- One closes the top and one the bottom of a split tube furnace's door, tying its front and rear walls together.
- Datum: tube axis on the parting plane; x runs into the door, y across.
- Walls: inner faces at y = ±238; their flanges turn in to y = ±212, with inner faces at x = 3 and 203.
- A fibre neck 110 mm deep and 200 mm wide passes through, flush with the plate's outer face. At x = 0 fibre must meet fibre before steel touches.
- A cap over the neck, reaching x = 137, is held by M4 screws from outside at x = 50 and 122, y = ±115.
- The back cover's M4-threaded tabs lie under the plate at x = 191, y = ±200. Each plate takes half the cover, about 2.4 kg (549 x 720 x 1.5 mm of steel less vents, plus ends, halved).
- Cooling air must pass between x = 152 and 205.
- 120 a year, indoors.

Both ends of the door need the same openings, so the plate is symmetrical about y = 0 and one part serves either way up. It is laser-cut and folded from 2 mm DC01, welded between the walls and powder-coated.

- **Notch:** 202 mm wide and reaching x = 111 mm, it clears the fibre neck by 1 mm on three sides.
- **Lip:** the notch leaves two free edges at the parting plane. A 28 mm lip stiffens each, and stands at x = 1 so that the fibre meets first.
- **Cap threads:** 2 mm of sheet holds under three turns of M4, so four 5.4 mm holes take clinch nuts.
- **Vents:** twenty-five slots of 30 x 4 mm, from x = 157 to 187, lie over the air gap and clear of the cap. They open 25 x 117 mm² = 29 cm².
- **Cover holes:** 5.5 mm for M4 allows for the scatter of two welded assemblies.

CAD program (CadQuery, mm):

```python
"""Door end plate."""

import cadquery as cq

DEPTH = 480
HALF = DEPTH / 2
SHELL_W = 205
SHEET = 2
BEND_R = 2
WIDE = {3: 4, 4: 5.5, 5: 6.5, 6: 8, 8: 10}  # across bends and welds
CLINCH_HOLE = {4: 5.4, 5: 6.4, 6: 8.7}
BOTH = (-1, 1)
SEAM, RIM = 1, 28  # the shell stands back from the fibre's face; width of its flanges
NECK_X, NECK_Y = 110, 100
RETAINER_SCREWS = [(x, s * 115) for x in (50, 122) for s in BOTH]
COVER_SCREWS = [(SHELL_W - 14, s * 200) for s in BOTH]
END_VENT, END_VENT_X, END_VENTS, END_VENT_PITCH = (30, 4), 172, 25, 12  # cooling air rises between the two shells


def block(x0, x1, y0, y1, z0, z1):
    return cq.Workplane("XY").box(x1 - x0, y1 - y0, z1 - z0, centered=False).translate((x0, y0, z0))


def end_plate():
    """Closes a shell between its walls; the outer face is z = 0, and a lip is folded in beside the liner's neck."""
    lip = HALF - RIM - 0.3
    outer_r = BEND_R + SHEET
    plate = (
        cq.Workplane("XY")
        .center((SHELL_W + SEAM) / 2, 0)
        .rect(SHELL_W - SEAM - 2 * SHEET, DEPTH - 2 * SHEET)
        .extrude(-SHEET)
        .edges("|Z")
        .fillet(BEND_R)
        .cut(block(0, SEAM + 5, -lip - SHEET, lip + SHEET, -SHEET, 0))  # bend reliefs
    )
    folded = (
        cq.Workplane("XZ")
        .moveTo(SHELL_W, 0)
        .lineTo(SEAM + outer_r, 0)
        .tangentArcPoint((-outer_r, -outer_r))
        .lineTo(SEAM, -RIM)
        .lineTo(SEAM + SHEET, -RIM)
        .lineTo(SEAM + SHEET, -outer_r)
        .tangentArcPoint((BEND_R, BEND_R))
        .lineTo(SHELL_W, -SHEET)
        .close()
        .extrude(lip, both=True)
    )
    return (
        plate.union(folded)
        .cut(block(0, NECK_X + 1, -NECK_Y - 1, NECK_Y + 1, -RIM, 0))
        .faces(">Z")
        .workplane(origin=(0, 0, 0))
        .pushPoints(RETAINER_SCREWS)
        .hole(CLINCH_HOLE[4])
        .faces(">Z")
        .workplane(origin=(END_VENT_X, 0, 0))
        .rarray(1, END_VENT_PITCH, 1, END_VENTS)
        .slot2D(*END_VENT)
        .cutThruAll()
    )


result = (
    end_plate()
    .faces(">Z")
    .workplane(origin=(0, 0, 0))
    .pushPoints(COVER_SCREWS)
    .hole(WIDE[4])
)
```
